Below the knuckles of a robot hand, the palm needs a patch that sticks to smooth objects on command. Warmed to 50 °C it must soften and take the object's shape; cooled to a room at 18 to 25 °C it must hold on, and it must release when warmed again.

It is bonded over a flat heater 0.2 mm thick on the palm's face, which is a cylinder of 200 mm radius with its axis along the hand. From the heater's corner nearest wrist and index finger, x runs to the fingers and y to the little finger. The heater's field has its corners at (0, 0), (16.2, 0), (15.2, 23.2), (19.6, 59.7), (1.4, 59.7) and (-1, 33). Its two solder tabs run on from there toward the fingers, to x 21.5 at y 1.5 and to x 22.1 at y 58.2, and their ends must stay bare. The palm's face is highest along y 28. The palm's front edge is at about x 23, and another patch begins 5 mm behind the origin. The yearly need is 50.

Softening at 50 °C and stiffening at room temperature is what a shape memory urethane acrylate does: it is rubbery from 50 °C and glassy under 29 °C. I print it in clear resin.

The sheet is 0.6 mm thick, so that heat reaches the gripping side soon. It follows the heater's outline with a 1.4 mm margin all round, which makes it 62.5 mm long and about 23 mm across at its extremes. The heater's solder tabs stick out past its front edge by 4 and 1.3 mm. The palm's curve lifts its middle by about 31² / 400 = 2.4 mm over its ends. I print that curve in, since a flat sheet would be stiff when cold and peel at the ends.

Hexagonal pillars, 2 mm across flats and 0.9 mm tall, stand on a 2.5 mm grid. The gaps let each one settle by itself on an uneven object. About 4.3 mm at the index finger's end and 5.9 mm at the little finger's are left without pillars. The patch is printed with the pillars up, and their tips are polished.

The part in build123d (millimetres):

```python
"""Upper palm skin.

The heater's corner from which the brief measures lies at x 89.4, y 30.1 here. x runs to the fingers, but y runs to the index finger,
against the brief's. z points out of the palm, from the highest line of its face.
"""

import cmath
import math
from collections import namedtuple
from build123d import *

CROWN_R = 200
CROWN_Y = 2
FOIL = 0.2
GLUE = 0.03
SHEET, PILLAR_AF, PILLAR_H, PILLAR_PITCH = 0.6, 2, 0.9, 2.5
Pad = namedtuple("Pad", "outline turn side tabs pitch bare")  # turn: direction from end to end, in degrees; bare: how far pillar centres stay back at each end, beyond the 2.2 that they keep from every edge; side, tabs and pitch are the heater's, and unused here
UPPER_PAD = Pad([(88, 31.5, 4), (107, 31.5, 2), (106, 7, 40), (110.5, -31, 2), (89.5, -31, 5), (87, -3, 40)], 90, -1, (3, 5.5), 2.1, (3, 3))
PAD_MARGIN = 1.4
X = Vector(1, 0, 0)
CUT = Mode.SUBTRACT


def turned(point, angle, centre=(0, 0)):
    p = complex(*point) * cmath.rect(1, math.radians(angle)) + complex(*centre)
    return (p.real, p.imag)


def outline(corners, inset=0):
    """A polygon of corners (x, y) or (x, y, radius), moved inward by inset."""
    points = [complex(*c[:2]) for c in corners]
    way = math.copysign(1, sum((a.conjugate() * b).imag for a, b in zip(points, points[1:] + points[:1])))
    inward = [way * 1j * (b - a) / abs(b - a) for a, b in zip(points, points[1:] + points[:1])]
    points = [p + inset * (m + n) / (1 + (m.conjugate() * n).real) for p, m, n in zip(points, inward[-1:] + inward, inward)]
    with BuildSketch(mode=Mode.PRIVATE) as sketch:
        Polygon(*[(p.real, p.imag) for p in points][::int(way)], align=None)
        for p, corner in zip(points, corners):
            if len(corner) > 2:
                fillet(sketch.vertices().sort_by_distance((p.real, p.imag, 0))[0], max(corner[2] - inset, 0.3))
    return sketch.sketch


def lattice(x0, x1, y0, y1):
    """Places of the pillars: a hexagonal grid about the origin."""
    rise = PILLAR_PITCH * math.sqrt(3) / 2
    spots = [((i + j % 2 / 2) * PILLAR_PITCH, j * rise) for j in range(-60, 61) for i in range(-60, 61)]
    return [(x, y) for x, y in spots if x0 <= x <= x1 and y0 <= y <= y1]


def pillars(planes):
    with BuildPart(mode=Mode.PRIVATE) as pillar:
        with BuildSketch(Plane.XY.offset(-SHEET / 2)):
            RegularPolygon(PILLAR_AF / 2, 6, major_radius=False, rotation=30)
        extrude(amount=PILLAR_H + SHEET / 2)
    return [pillar.part.solid().moved(plane.location) for plane in planes]


SKIN_LOW, SKIN_HIGH = 2 * GLUE + FOIL, 2 * GLUE + FOIL + SHEET


def on_crown(x, y, lift):
    turn = math.asin((y - CROWN_Y) / CROWN_R)
    way = Vector(0, math.sin(turn), math.cos(turn))
    return Plane(origin=Vector(x, CROWN_Y, -CROWN_R) + way * (CROWN_R + lift), x_dir=X, z_dir=way)


def crown_layer(flat, low, high):
    with BuildPart() as layer:
        with BuildSketch(Plane.YZ):
            with Locations((CROWN_Y, -CROWN_R)):
                Circle(CROWN_R + high)
                Circle(CROWN_R + low, mode=CUT)
        extrude(amount=130)
        extrude(flat, amount=10, both=True, mode=Mode.INTERSECT)
    return layer.part


def pad_lattice(pad):
    field = outline(pad.outline, PAD_MARGIN + 0.8).face()
    box, ends = field.bounding_box(), field.rotate(Axis.Z, -pad.turn).bounding_box()
    return [spot for spot in lattice(box.min.X, box.max.X, box.min.Y, box.max.Y)
            if field.is_inside(spot) and ends.min.X + pad.bare[0] <= turned(spot, -pad.turn)[0] <= ends.max.X - pad.bare[1]]


pad = UPPER_PAD

with BuildPart() as skin:
    add(crown_layer(outline(pad.outline), SKIN_LOW, SKIN_HIGH))
    add(pillars(on_crown(x, y, SKIN_HIGH) for x, y in pad_lattice(pad)))

result = skin.part
```
